Inside a home robot, four circuit boards need a common carrier above the battery, which needs a lid. Positions are x, y in mm from the robot's turret axis, with y to the rear.

- Boards, by centre, size and hole pattern: computer (-54, 244), 100 x 80, 86 x 58; power (54, 232), 100 x 104, 90 x 94; controller (-54, 330), 80 x 56, 70 x 46; battery manager (52, 330), 90 x 50, 80 x 40.
- The boards stand on pressed-in M3 standoffs, 4.2 mm outside.
- Six posts with M4 threads at (±35, 270), (±35, 450) and (±91, 208), their tops level.
- The battery is 99 mm wide and centred at (0, 360). Its terminals reach 94.5 mm to front and rear. A 0.5 mm PET film, glued under the lid with a 3 mm foam pad below it, keeps the metal off the battery's live strips and terminals.
- Boards weigh about 0.4 kg.
- Leads pass down at both sides, from x = ±109 outward.
- 100 a year.

One flat sheet does both jobs, so there is no separate battery lid to fit. It is laser cut from 2 mm 5052, with no bends. The standoff holes are drilled afterwards, since the standoffs are pressed in.

The front part is 216 x 190 mm. It holds all four boards with at least 2 mm to spare at its edges, and ends at x = ±108, clear of the leads. From there a tongue as wide as the battery, 99 mm, runs back to y = 460. The lid so covers y = 260 to 460, which takes in the terminals at both ends.

Sixteen 4.2 mm holes take the standoffs and six 4.5 mm holes the post screws. The two posts at ±91 support the wide front corners, where the heavier boards sit. Two windows of 56 x 60 mm open the sheet under the computer and the power board. Outer corners are rounded to 8 mm.

CAD program (OpenSCAD, mm):

```openscad
// Board deck. Carries the boards, and runs on to the rear as the battery's lid.

$fn = 96;

THIN = 2;
PACK_Y = 360;
HOLDER = [169, 99, 12];
TRAY_L = 200;
POST_AT = [90, 35];
LONG_POST_AT = [91, 208];
DECK = [216, 190];
DECK_Y = 273;
DECK_WINDOW = [56, 60];
DECK_WINDOW_Y = 222;

// each board: its middle, and the spacing of its holes
COMPUTER = [[-54, 244], [86, 58]];
POWER = [[54, 232], [90, 94]];
CONTROLLER = [[-54, 330], [70, 46]];
BMS = [[52, 330], [80, 40]];
DECK_BOARDS = [COMPUTER, POWER, CONTROLLER, BMS];

STANDOFF_D = 4.2;
POST_SCREW_D = 4.5;  // clears M4

module rounded(size, r) {
    offset(r = r) square([size[0] - 2 * r, size[1] - 2 * r], center = true);
}

module corners(size) {
    for (i = [-1, 1], j = [-1, 1])
        translate([i * size[0] / 2, j * size[1] / 2]) children();
}

module outline() {
    translate([0, DECK_Y]) rounded(DECK, 8);
    translate([0, PACK_Y]) rounded([HOLDER[1], TRAY_L], 8);
}

module windows() {
    for (board = [COMPUTER, POWER])
        translate([board[0][0], DECK_WINDOW_Y]) rounded(DECK_WINDOW, 6);
}

module standoff_holes() {
    for (board = DECK_BOARDS)
        translate(board[0]) corners(board[1]) circle(d = STANDOFF_D);
}

module post_holes() {
    translate([0, PACK_Y]) rotate(90)
        corners(2 * POST_AT) circle(d = POST_SCREW_D);
    for (side = [-1, 1])
        translate([side * LONG_POST_AT[0], LONG_POST_AT[1]]) circle(d = POST_SCREW_D);
}

linear_extrude(height = THIN)
    difference() {
        outline();
        windows();
        standoff_holes();
        post_holes();
    }
```
